This is the hood over the flight board of a small toy quadcopter, and its power button is worked through it. Heights are from the floor, positions from the craft's centre, in mm.
- It stands on a deck at 36.6, between four ring guards, 42.3 in radius at that height and centred at (±43, ±43).
- Board: top at 39.5, reaching 21 out along each axis and cut back to a radius of 45.3 about each ring's centre. An antenna wire rises to 43.
- Tactile switch at (0, 9.4): plunger top at 41.4, travel 0.25, force 3 N. Its height may vary by 0.2. Children press hard.
- Barometer at (0, -8.5): a 5 mm cube of open-cell foam must be held over it, without glue.
- Four 1.4 x 4 tapping screws come up from below, 25.5 out on each axis, through a plate whose top is at 29.9. The deck has 3.5 holes there.
- It takes 1 m drops. We need 100,000 a year.

A separate button would add a piece and a guide, so I make it a tongue of the roof. That needs a plastic that bends often, which points to PP, injection moulded with walls of about 0.8 mm.

The button is a 6.8 mm disc inside a 0.5 mm slot. Its neck is thinned to 0.5 mm over 2.2 mm of length. It bends about its middle, 4.3 mm from the post, so play of 0.1 and 0.25 of switch travel make 0.35 / 4.3 = 0.081 rad, or 4.7°. The neck then strains by 0.5 x 0.081 / (2 x 2.2) = 0.92% on average, and by 0.92 x 5.4 / 4.3 = 1.2% at its root, where the lever is longest. PP bears that often. A 2 mm post presses the switch. The heel, 1 mm above the board, does not stop a hard thumb: when the switch bottoms, the heel has come down 0.081 x 6.9 = 0.56 and is still 0.44 clear, so the switch takes the whole push. The heel only limits how far the disc tips when its free edge is pushed. It can't be longer. Under a switch that sits 0.2 low the post must go 0.55, which takes 0.55 x 6.9 / 4.3 = 0.88 at the heel: one that ended 0.8 mm above the board would land first, stop the button 0.05 short of full travel, and the switch might not work. At 1 mm, 0.12 is left. The neck then bends by up to 0.55 / 4.3 = 0.128 rad and strains by 0.5 x 0.128 / (2 x 2.2) x 5.4 / 4.3 = 1.8% at its root, which PP still bears. As no heel can spare the switch, I ask the board's designer for one that stands a hard thumb, say 50 N, on its plunger, and not only the 3 N that work it; a weaker one may be crushed.

Four claws, set 0.15 mm tight on each side, grip the foam. Four bosses reach down through the deck to 29.9, so the screws clamp hood and plate together and none shows on top. The facets facing the rings are hollow and follow their curve. The roof is at 45.2, clear of the antenna.

The model, in build123d:

```python
"""Canopy."""

import functools
import math
from build123d import *

HALF_PITCH = 43  # rotor axes from the middle, both ways
ARM = HALF_PITCH * math.sqrt(2)
SEAM = 29  # underside of the ring guards and of the plate
WALL = 0.8
DRAFT = 0.6
RING_CENTRES = [(-HALF_PITCH, -HALF_PITCH), (HALF_PITCH, -HALF_PITCH), (HALF_PITCH, HALF_PITCH), (-HALF_PITCH, HALF_PITCH)]
QUARTERS = [0, 90, 180, 270]
PILOT_D = 1.1
BOSS_D = 3.2
DECK = 36.6
CANOPY_SCREW_AT = 25.5
CANOPY_TOP = 45.2
CANOPY_SIDE = [(42.5, DECK), (43.3, 38.3), (43.9, 38.5), (44.1, 40.8), (47.6, CANOPY_TOP)]  # radius about a rotor, height
CANOPY_END = [(31.2, DECK), (29.8, 38.1), (22.8, 38.6), (22.6, 40.8), (16.6, CANOPY_TOP)]  # distance along an axis, height
CANOPY_ROOM_SIDE = [(43.4, DECK), (43.9, 37.6), (44.75, 37.9), (44.9, 40.5), (48, CANOPY_TOP - WALL)]
CANOPY_ROOM_END = [(30, DECK), (29.4, 37.3), (22, 37.8), (21.8, 40.4), (16.3, CANOPY_TOP - WALL)]
SKIRT_BLEND, FACET_BLEND = 0.6, 0.4
BUTTON_AT, BUTTON_D, BUTTON_DOME, BUTTON_GAP = 9.4, 6.8, 0.5, 0.5
TONGUE_WIDTH, TONGUE_ROOT = 3.6, 15
NECK_THICK, NECK_FROM = 0.5, 12.6  # soft enough to take up 0.2 of error in the switch's height
BUTTON_POST_D, BUTTON_PLAY = 2, 0.1
HEEL_AT, HEEL_D, HEEL_GAP = 6.8, 1.2, 1  # 0.12 is left when a switch that sits 0.2 low bottoms; the switch takes the push, not the heel
SWITCH_HEIGHT = 1.9
FOAM_CLAW, FOAM_GRIP = (0.7, 2.4, 1.5), 0.15  # thickness, width and depth of four ribs that hold the barometer's foam
PLATE = 0.9
PLATE_TOP = SEAM + PLATE
BOARD_Z = 38.7
BOARD_THICK = 0.8
BOARD_TOP = BOARD_Z + BOARD_THICK
BAROMETER_AT = (0, -8.5)
FOAM_SIZE = (5, 5, 5)


def level(z):
    return Plane.XY.offset(z)


def turned(outline, rounds=()):
    """A solid of revolution about z, from (radius, height) corners; rounds: (number of a corner, radius)."""
    with BuildPart() as part:
        with BuildSketch(Plane.XZ) as section:
            with BuildLine():
                Polyline(*outline, close=True)
            make_face()
            for corner, radius in rounds:
                fillet(section.vertices().sort_by_distance(outline[corner])[0], radius)
        revolve(axis=Axis.Z)
    return part.part


def core_of(outline):
    """The same, filled to the axis."""
    return turned([(0, outline[0][1]), *outline, (0, outline[-1][1])])


def pilot(z, depth):
    """A drafted screw hole with a lead-in, from its mouth at z."""
    return core_of([(PILOT_D / 2 + 0.2, z), (PILOT_D / 2 + 0.02, z + math.copysign(0.25, depth)), (PILOT_D / 2 + 0.02 - abs(depth) * math.tan(math.radians(DRAFT)), z + depth)])


def rib(outline, thick):
    """A rib from its (y, z) outline, thick across x at the first corner, which is its root, and drafted from there."""
    root = outline[0][1]
    tip = max((z for _, z in outline), key=lambda z: abs(z - root))
    with BuildPart() as part:
        with BuildSketch(Plane.YZ):
            Polygon(*outline, align=None)
        extrude(amount=thick, both=True)
        with BuildSketch(Plane.XZ):
            lean = abs(tip - root) * math.tan(math.radians(DRAFT))
            Polygon((-thick / 2, root), (thick / 2, root), (thick / 2 - lean, tip), (lean - thick / 2, tip), align=None)
        extrude(amount=ARM, both=True, mode=Mode.INTERSECT)
    return part.part


SIDES = [Rot(0, 0, angle) for angle in QUARTERS]  # quarter turns, one for each claw


def faceted(side, end):
    """A four-pointed hood: flat facets on the axes, hollow ones that follow the rings."""
    with BuildPart() as part:
        for reach, z in end:
            with BuildSketch(level(z)):
                Rectangle(2 * reach, 2 * reach)
        loft(ruled=True)
        with Locations(*RING_CENTRES):
            add(core_of([(side[0][0], side[0][1] - 1), *side, (side[-1][0], side[-1][1] + 1)]), mode=Mode.SUBTRACT)
    return part.part


@functools.cache
def make_canopy():
    with BuildPart() as part:
        add(faceted(CANOPY_SIDE, CANOPY_END))
        fillet(part.edges().filter_by_position(Axis.Z, DECK + 0.4, CANOPY_SIDE[1][1] + 0.05), SKIRT_BLEND)
        fillet(part.edges().filter_by_position(Axis.Z, CANOPY_END[3][1] - 0.1, CANOPY_TOP + 0.1), FACET_BLEND)
        add(faceted(CANOPY_ROOM_SIDE, CANOPY_ROOM_END), mode=Mode.SUBTRACT)
        # the button is a tongue of the roof
        with BuildSketch(level(CANOPY_TOP)):
            for grow, mode in ((BUTTON_GAP, Mode.ADD), (0, Mode.SUBTRACT)):
                with Locations((0, BUTTON_AT)):
                    Circle(BUTTON_D / 2 + grow, mode=mode)
                    Rectangle(TONGUE_WIDTH + 2 * grow, TONGUE_ROOT - BUTTON_AT, align=(Align.CENTER, Align.MIN), mode=mode)
        extrude(amount=-WALL, mode=Mode.SUBTRACT)
        with BuildSketch(Plane.XZ.offset(-BUTTON_AT)):
            with BuildLine():
                crown = TangentArc((0, CANOPY_TOP + BUTTON_DOME), (BUTTON_D / 2 - 0.1, CANOPY_TOP), tangent=(1, 0))
                Polyline(crown @ 1, (0, CANOPY_TOP), crown @ 0)
            make_face()
        revolve(axis=Axis((0, BUTTON_AT, 0), (0, 0, 1)))
        with Locations((0, BUTTON_AT)):
            add(core_of([(BUTTON_POST_D / 2 - 0.1, BOARD_TOP + SWITCH_HEIGHT + BUTTON_PLAY), (BUTTON_POST_D / 2, CANOPY_TOP - WALL)]))
        with Locations((0, HEEL_AT)):
            add(core_of([(HEEL_D / 2 - 0.06, BOARD_TOP + HEEL_GAP), (HEEL_D / 2, CANOPY_TOP - WALL)]))
        with BuildSketch(Plane.YZ):
            Polygon((NECK_FROM - 0.3, CANOPY_TOP - WALL), (TONGUE_ROOT, CANOPY_TOP - WALL), (TONGUE_ROOT - 0.2, CANOPY_TOP - NECK_THICK), (NECK_FROM, CANOPY_TOP - NECK_THICK), align=None)
        extrude(amount=TONGUE_WIDTH / 2 + BUTTON_GAP - 0.05, both=True, mode=Mode.SUBTRACT)
        # claws for the barometer's foam, with a lead-in
        thick, width, depth = FOAM_CLAW
        face, ceiling = FOAM_SIZE[0] / 2 - FOAM_GRIP, CANOPY_TOP - WALL
        with Locations(*[Pos(*BAROMETER_AT) * side for side in SIDES]):
            add(rib([(face, ceiling), (face + 0.02, ceiling - depth + 0.5), (face + 0.25, ceiling - depth), (face + thick + 0.05, ceiling - depth), (face + thick + 0.08, ceiling)], width))
        # bosses that pass through the deck to the plate
        roof = CANOPY_ROOM_END[2][1]
        with PolarLocations(CANOPY_SCREW_AT, 4):
            add(core_of([(BOSS_D / 2 - 0.3, PLATE_TOP), (BOSS_D / 2 - 0.1, PLATE_TOP + 0.3), (BOSS_D / 2, roof)]))
            add(pilot(PLATE_TOP, roof - PLATE_TOP - 1), mode=Mode.SUBTRACT)
    return part.part


result = make_canopy()
```
